An exercise bike's seat post slides in a steel tube. A liner between them, made as two identical halves, left and right, stops rattle and scraping. This part is one half.

Datum: the tube's mouth; distances run down.

- Tube: 44 mm square inside, 2 mm walls, inner corner radius 10 mm. Each side wall has an 8 mm hole at 85 mm.
- Post: chrome plated steel, 38 mm square, corner radius 10 mm. Its foot is at 160 mm when fully raised.
- A 16 mm locking barrel comes through the tube's front at 42 mm and reaches the post.
- The rider bends the post backward: about 3.2 kN on the liner near the mouth and 2.8 kN near the post's foot, shared by both halves.
- The liner must not travel with the post. Play: 0.5 mm a side at most.
- 60,000 halves a year.

Nylon 6 slides well on plated steel and stands the pressure. The post's rounded corners carry next to nothing, as the bands stand clear of the tube's corners. That leaves the post's 18 mm flat, less the 3 mm gap between the halves. At the post's foot, 2.8 kN on about 27 x 15 mm averages 7 MPa; the edges will see more, so this needs a test.

As an open half, the liner leaves its mould sideways, and the long bore needs no taper along the post. The bore is 38.5 mm. Only two bands, at the mouth and at the foot, fill the tube to 43.7 mm. Between them the shell is 43 mm across, so the tube's middle need not be true. Play is 0.25 mm inside and 0.15 mm outside.

A 3 mm collar rests on the tube's mouth, and a 7.8 mm peg enters the side hole. The peg stands 1.6 mm into the wall. Each half stops 1.5 mm short of the middle, so the second one can shift inward enough to pass its peg down the tube. The post then keeps both pegs in.

A 17 mm opening clears the barrel, and the mouth is flared to guide the post.

The model, in FreeCAD:

```python
"""Sleeve. One half: y runs up the seat tube from its foot, so that the mouth is at y = 525, and z out to the side."""

from math import atan2, cos, pi, radians, sin, tan
import FreeCAD as App
import Part
from FreeCAD import Vector

PIN_S = 483
SLEEVE_PEG_S, SLEEVE_PEG = 440, 8
SEAT_TUBE_END = 525
POST_W, POST_R = 38, 10
SLEEVE_FOOT, SLEEVE_SPLIT, SLEEVE_COLLAR, SLEEVE_BANDS = 350, 1.5, 3, ((352, 392), (492, 526))  # two halves, hung on the tube's mouth and pegged into its sides
SLEEVE_BORE, SLEEVE_SHELL, SLEEVE_BAND, SLEEVE_RIM = 38.5, 43, 43.7, 46.4  # only the bands bear on the tube, whose seam lies between the halves


def sleeve_section(across, y):
    h, r = across / 2, POST_R + (across - POST_W) / 2
    lean = atan2(0.22, h + 1)  # the sides lean inwards
    middle = (pi / 2 + lean) / 2
    x, z = h - 0.16 - r * tan((pi / 2 - lean) / 2), h - r  # centre of the corner's arc
    points = [
        (h + 0.06, -1),
        (x + r * cos(lean), z + r * sin(lean)),
        (x + r * cos(middle), z + r * sin(middle)),
        (x, h),
    ]
    a, b, c, d = [Vector(px, y, pz) for px, pz in points]
    e, f, g, i = [Vector(-px, y, pz) for px, pz in reversed(points)]
    curves = [
        Part.LineSegment(a, b),
        Part.Arc(b, c, d),
        Part.LineSegment(d, e),
        Part.Arc(e, f, g),
        Part.LineSegment(g, i),
        Part.LineSegment(i, a),
    ]
    return Part.Wire([curve.toShape() for curve in curves])


def sleeve_band(across, start, end):
    inset = (30 - SLEEVE_SPLIT) * tan(radians(0.55))
    corners = [(start, SLEEVE_SPLIT), (end, SLEEVE_SPLIT), (end - inset, 30), (start + inset, 30)]
    outline = Part.makePolygon([Vector(-30, y, z) for y, z in [*corners, corners[0]]])
    room = Part.Face(outline).extrude(Vector(60, 0, 0))
    band = Part.Face(sleeve_section(across, end + 1)).extrude(Vector(0, start - end - 2, 0))
    return band.common(room)


mouth, top = SEAT_TUBE_END, SEAT_TUBE_END + SLEEVE_COLLAR

piece = sleeve_band(SLEEVE_SHELL, SLEEVE_FOOT, mouth + 1).fuse(sleeve_band(SLEEVE_RIM, mouth, top))
for ends in SLEEVE_BANDS:
    piece = piece.fuse(sleeve_band(SLEEVE_BAND, *ends))

peg_r = (SLEEVE_PEG - 0.2) / 2
peg = Part.makeCone(
    peg_r, peg_r - 3.1 * tan(radians(1)), 3.1, Vector(0, SLEEVE_PEG_S, SLEEVE_SHELL / 2 - 1)
)
bore = Part.makeLoft(
    [
        sleeve_section(SLEEVE_BORE + flare, s)
        for s, flare in ((top + 1, 3), (top - 2, 0), (SLEEVE_FOOT - 1, 0))
    ],
    True,  # solid
    True,  # ruled
)
pin_hole = Part.makeCylinder(17 / 2, 60, Vector(-30, PIN_S, 0), Vector(1, 0, 0))

result = piece.fuse(peg).cut(bore).cut(pin_hole).removeSplitter()
Part.show(result)
```
